An electrical box on an outdoor vehicle is a folded aluminium channel, open at both ends. This part closes one end; the box needs two.

Sizes are from the channel's outer back corner:
- Outside, the channel is 115 mm deep and 316 mm high, in 3 mm sheet with inside corners of 4 mm radius.
- Along the open front, lips 26 mm high are turned in from the top and bottom. Their outer faces are 115 mm from the back.
- A lid closes the front on a foam gasket 3 mm thick, squeezed to 2 mm. The gasket runs over the lips and over the front edge of this part.
- Dust and rain must stay out, also at the corners.
- The joint with the channel is permanent.
- Make 600 a year.

The gasket gives only 1 mm, so the front rim has to be level all the way round. A plain rectangle that slips inside the channel would end 3.1 mm behind the lips' faces, and the foam would not reach it.

So the plate gets a tongue. The main outline is 108.8 × 309.8 mm with 4 mm corners, 0.1 mm clear of the channel's inside on each side. Between the lips the front edge steps forward by 3.1 mm, over a height of 263.8 mm, and comes flush with their outer faces. It stops 0.1 mm short of each lip.

It is laser-cut from 5052-H32, the same kind of metal as the channel and the same 3 mm, so that both edges melt evenly when it is TIG welded in. The outline does all the work: there are no bends and no holes.

The part in build123d (millimetres):

```python
"""Box end. Its tongue comes level with the flanges, for the lid's gasket.

The channel's outer back corner, at the bottom, lies at x = 190, z = 619; x runs toward the open front, z up, and y through the sheet.
"""

import math
from build123d import *

def outline(points, grow=0):
    """A flat face from corners (u, v) or (u, v, radius), grown all round."""
    if sum(a[0] * b[1] - a[1] * b[0] for a, b in zip(points, [*points[1:], points[0]])) < 0:
        points = points[::-1]
    corners, ends, edges = [Vector(p[0], p[1]) for p in points], [], []
    for k, p in enumerate(points):
        a, b = (corners[k] - corners[k - 1]).normalized(), (corners[(k + 1) % len(points)] - corners[k]).normalized()
        turn, out = math.atan2(a.cross(b).Z, a.dot(b)), Vector(a.Y + b.Y, -a.X - b.X).normalized()
        at = corners[k] + out * (grow / math.cos(turn / 2))
        radius = max(p[2] + grow * math.copysign(1, turn), 0) if len(p) > 2 and p[2] else 0
        run = radius * math.tan(abs(turn) / 2)
        ends.append((at - a * run, at - out * math.copysign(radius / math.cos(turn / 2) - radius, turn), at + b * run))
    for k, (start, middle, end) in enumerate(ends):
        if (start - ends[k - 1][2]).length > 1e-5:
            edges.append(Edge.make_line(ends[k - 1][2], start))
        if (start - end).length > 1e-5:
            edges.append(Edge.make_three_point_arc(start, middle, end))
    return Face(Wire(edges))


def oblong(us, vs, radius=0):
    return [(us[0], vs[0], radius), (us[1], vs[0], radius), (us[1], vs[1], radius), (us[0], vs[1], radius)]


FRONT = Plane.XZ  # u = x, v = z, normal toward -y
BELT_TOP = 615
SHELF_Z = BELT_TOP + 4
BOX_X = (190, 305)
BOX_TOP = 935
BOX_T = 3
BOX_FLANGE = 26
PLAN = Plane.XY


def pad(points, plane, a, b, mode=Mode.ADD):
    """Extrude an outline from a to b along the plane's normal."""
    extrude(outline(points).moved(plane.offset(a).location), b - a, plane.z_dir, mode=mode)


def brick(xs, ys, zs, radius=0, mode=Mode.ADD):
    pad(oblong(sorted(xs), sorted(ys), radius), PLAN, *sorted(zs), mode)


(x0, x1), inset, z0, z1 = BOX_X, BOX_T + 0.1, SHELF_Z, BOX_TOP
with BuildPart() as part:
    pad(oblong((x0 + inset, x1 - inset), (z0 + inset, z1 - inset), 4), FRONT, -BOX_T, 0)
    brick((x1 - 10, x1), (0, BOX_T), (z0 + BOX_FLANGE + 0.1, z1 - BOX_FLANGE - 0.1))

result = part.part
```
